- Limits the lift of a 5 mm steel ball in a hydraulic shuttle valve and keeps it central in the flow.
- Datum: the ball's centre when seated. The ball must be free to rise about 2 mm; its partner needs 1 mm, and the rest covers tolerances.
- Above the ball runs a 6 mm hole. From 24 mm above the datum it widens to 7 mm, and a screwed plug closes it at 28.7 mm.
- A cross way feeds oil in beside the ball and must stay open.
- Pressure is equal all round, up to 170 bar; the ball taps the stop at each reversal.
- 600 a year, two in each actuator.

The stop is a loose pin, held only by the plug that closes the hole anyway. A 5.7 mm stem drops into the 6 mm hole, and a 6.8 mm head, 4.6 long, sits in the wider part. The head is shut in between the hole's step and the plug, so the stop cannot follow the ball down.

At 25 mm overall its lower end leaves the ball 2.2 mm of rise. That end has a 90 degree cup, 4 mm across. The ball touches it on a 3.5 mm circle, inside the rim, and centres itself instead of rattling in the stream.

Pressure does not load it, but the ball taps it at every reversal, so it is turned from 42CrMo4: stem and cup first, then the head.

CAD program (FreeCAD, mm):

```python
"""Shuttle stop. z = 0 is its cupped end, 3.7 mm above the seated ball's centre; z points to the plug."""

import FreeCAD as App
import Part
from FreeCAD import Vector

SHUTTLE_CUP = 4  # the stop's cup centres the lifted ball; its head is shut in under the plug
SHUTTLE_STOP = [
    (0, SHUTTLE_CUP / 2), (SHUTTLE_CUP, 0),
    (5.7 - 2 * 0.3, 0), (5.7, 0.3), (5.7, 20.4),
    (6.8 - 2 * 0.2, 20.4), (6.8, 20.4 + 0.2), (6.8, 25 - 0.2), (6.8 - 2 * 0.2, 25),
    (0, 25),
]


def spun(points):
    """A solid of revolution about z from (diameter, z) points."""
    corners = [Vector(d / 2, 0, z) for d, z in points]
    profile = Part.Face(Part.makePolygon(corners + corners[:1]))
    return profile.revolve(Vector(0, 0, 0), Vector(0, 0, 1), 360)


result = spun(SHUTTLE_STOP)
Part.show(result)
```
